The fixed half of a door hinge on a robot's locked medicine cabinet. Datum: the hinge pin's axis, at the leaf's mid-height. x points away from the door, y away from the cabinet.

- Door leaf: 16 mm high, with a knuckle of 6 mm radius and a 5.1 mm bore for a 5 × 36 mm steel pin.
- Mounting face: y = −12.5. M4 screws come from inside the cabinet at x = 2.5, 28 mm above and below the datum, and reach 6.2 mm beyond that face.
- The door opens 110 degrees. There a lug on the leaf lands on a flat at y = −6.5, from x = 3 to 9, and ends the swing.
- Worst load: 50 N at the handle, 280 mm from the pin, against that stop; two hinges share it.
- From outside, nobody may unscrew it or drive out the pin.
- 600 a year.

Security shapes this part. The M4 threads run through the base, but the screws' heads are inside the cabinet, and outside only 0.2 mm of their tips stands out, too little to grip. The pin hole is drilled 38 mm deep from above and stops 6 mm short of the lower end. The 36 mm pin is a press fit and sits 2 mm below the surface, so it can be neither driven through nor gripped.

The block is milled from aluminium 6061: a base 6 mm thick, 17 mm wide and 66 mm long, with a fork 44 mm long on it. A slot of 16.4 mm takes the leaf with 0.2 mm above and below. It runs across the full width, so the leaf can sweep through 110 degrees.

The slot's floor is the stop. The base reaches x = 11, so the lug lands fully on it. The stop load is 7 N m per hinge; at 6 mm from the pin that is about 1,200 N, or some 15 MPa in the shorter pin seat. The screws lie in the middle of the base's width and take about 410 N each.

The part in FreeCAD (millimetres):

```python
"""Hinge block. About the pin, which lies along z; +y points away from the box."""

import FreeCAD as App
import Part
from FreeCAD import Vector

SIDES = (-1, 1)
HINGE_R = 6
HINGE_PIN = 5
HINGE_BASE = 6
LEAF_HEIGHT = 16
LEAF_PLAY = 0.2
HINGE_FORK, HINGE_LENGTH, HINGE_WIDTH, HINGE_SCREW_X, HINGE_SCREW_Z = 44, 66, 17, 2.5, 28
HINGE_PIN_HOLE = 38
PRESS = 0.02  # reamed holes are so much smaller than their pins

HINGE_LAND = -HINGE_R - 0.5  # the hinge block's base, seen from the pin

x0, x1 = -HINGE_R, HINGE_WIDTH - HINGE_R
base = Part.makeBox(HINGE_WIDTH, HINGE_BASE, HINGE_LENGTH, Vector(x0, HINGE_LAND - HINGE_BASE, -HINGE_LENGTH / 2))
fork = Part.makeBox(HINGE_WIDTH, HINGE_R - HINGE_LAND, HINGE_FORK, Vector(x0, HINGE_LAND, -HINGE_FORK / 2))
block = base.fuse(fork).removeSplitter()

# the fork's two long outer edges
edges = [e for e in block.Edges
         if abs(e.CenterOfMass.y - HINGE_R) < 1e-6 and abs(e.Length - HINGE_FORK) < 1e-6]
block = block.makeChamfer(2, edges)

slot = LEAF_HEIGHT + 2 * LEAF_PLAY
block = block.cut(Part.makeBox(4 * x1, 4 * HINGE_R, slot, Vector(-2 * x1, HINGE_LAND, -slot / 2)))

block = block.cut(Part.makeCylinder((HINGE_PIN - PRESS) / 2, HINGE_PIN_HOLE, Vector(0, 0, HINGE_FORK / 2), Vector(0, 0, -1)))
for k in SIDES:
    place = Vector(HINGE_SCREW_X, HINGE_LAND - HINGE_BASE, k * HINGE_SCREW_Z)
    block = block.cut(Part.makeCylinder(4 / 2, HINGE_BASE, place, Vector(0, 1, 0)))

result = block.removeSplitter()
Part.show(result)
```
